- Side plate of a fork carriage. It links the mast rollers to the pivot of a tilting fork frame.
- Datum: the lower roller's axis; x forward, z up.
- Roller stubs with 25 mm pilots at (0, 0) and (0, 380), each loaded fore and aft by about 21 kN.
- Pivot: 25 mm pin at (165, 345), up to 30 kN. Its head is held by an M6 screw at (185, 345). A matching support inside must line up. The tilting frame's 25 mm ear swings between the two, 0.5 mm off this plate and about 3 mm ahead of the upper beam.
- Cross beams are welded to the inner face at x = −55 to −30, z = −30 to 130, and x = 102 to 127, z = 255 to 415. So is a shelf for the lift chains, at x = −55 to 42, z = 130 to 149.
- A mast tie passes behind, at x = −63.
- A sideshift lug swings back to x = 165 between z = 120 and 190, and crosses this plate's plane.
- The tilting frame's plate stands at x = 237.
- The fork carrier's top hook reaches behind that plate to x = 218, at z = 289 to 339, and crosses this plate's plane. Tilting the forks down brings it back to x = 215.
- 400 a year, both hands alike.

Everything this plate joins lies in one plane, so it is a single laser-cut profile in 19 mm S355, with the stubs and beams welded on. The pivot pin bears on 25 × 17.9 mm, which is 67 MPa at 30 kN. The thickness also gives the M6 keeper its thread.

The outline follows the load. A straight back runs past both rollers at x = −55, 8 mm clear of the passing tie. At the top, the plate reaches forward to x = 201 around the pivot and its keeper, and stays 36 mm short of the tilting frame's plate. The carrier's top hook is nearer: it clears the edge by 17 mm, and by about 15 mm with the forks tilted down.

Below the pivot, the front edge drops back to x = 137. A straight front edge would hit the sideshift lug; this one leaves about 28 mm. The inner corner has a 60 mm radius, because the pivot's load turns down into the plate there.

The upper beam's front seam is a bevel weld, ground flush, because a 6 mm fillet there would catch the tilting frame's ear. The pivot hole is reamed after welding, in line with its inner support.

CAD program (OpenSCAD, mm):

```openscad
// Carriage side. Here x runs rearward, and the lower roller's axis lies at x = 15, z = 145.

$fn = 96;

T19 = 19.05;
T25 = 25.4;
STUB_PILOT = 25;
PIN_D = 25;
LUG_REACH = 38;
MAST_X = 15;
MAST_FOOT = 95;
ROLLER_ZS = [145, 525];
TILT_X = -150;
TILT_PIVOT_Z = 490;
BEAM_X = 45;
BRACE_X = TILT_X + LUG_REACH;
LEAD_IN = 0.6;
KEEPER = -20;
eps = 0.01;

back = BEAM_X + T25;
top = ROLLER_ZS[1] + 45;

function unit(v) = v / norm(v);
function uv(c) = [c[0], c[1]];

// The arc of radius r that rounds corner p between its neighbours a and b.
function rounded(a, p, b, r) =
    let (
        u = unit(a - p),
        v = unit(b - p),
        half = acos(u * v) / 2,
        centre = p + unit(u + v) * r / sin(half),
        from = p + u * r / tan(half) - centre,
        start = atan2(from[1], from[0]),
        sweep = sign(cross(p - a, b - p)) * (180 - 2 * half),
        steps = ceil(abs(sweep) * $fn / 360)
    )
    [for (i = [0 : steps])
        let (angle = start + sweep * i / steps)
        centre + r * [cos(angle), sin(angle)]];

// A polygon through corners [u, v] or [u, v, radius].
module outline(corners) {
    n = len(corners);
    polygon([
        for (i = [0 : n - 1])
            let (c = corners[i])
            each len(c) > 2
                ? rounded(uv(corners[(i + n - 1) % n]), uv(c), uv(corners[(i + 1) % n]), c[2])
                : [c]
    ]);
}

// Extrudes a side view (x, z) evenly to both sides of y = 0.
module upright(thickness)
    rotate([90, 0, 0])
        linear_extrude(thickness, center = true)
            children();

// A hole through the plate, along y.
module hole(x, z, diameter)
    translate([x, 0, z])
        rotate([90, 0, 0])
            cylinder(d = diameter, h = T19 + 2 * eps, center = true);

// A bore for a pin, with a lead-in at both ends.
module seat(x, z, diameter) {
    r = diameter / 2;
    h = T19 / 2;
    translate([x, 0, z])
        rotate([90, 0, 0])
            rotate_extrude()
                polygon([
                    [0, -h - eps],
                    [r + LEAD_IN, -h - eps],
                    [r + LEAD_IN, -h],
                    [r, -h + LEAD_IN],
                    [r, h - LEAD_IN],
                    [r + LEAD_IN, h],
                    [r + LEAD_IN, h + eps],
                    [0, h + eps]
                ]);
}

// For a pivot pin and its screw, in a plate that stands on y = 0.
module pin_holes(x, z) {
    seat(x, z, PIN_D);
    hole(x + KEEPER, z, 6);
}

difference() {
    upright(T19)
        outline([
            [BRACE_X - 10, MAST_FOOT, 20],
            [back, MAST_FOOT],
            [back, top, 15],
            [TILT_X - 36, top, 40],
            [TILT_X - 36, TILT_PIVOT_Z - 45, 30],
            [BRACE_X - 10, 340, 60]
        ]);
    for (z = ROLLER_ZS)
        hole(MAST_X, z, STUB_PILOT);
    pin_holes(TILT_X, TILT_PIVOT_Z);
}
```
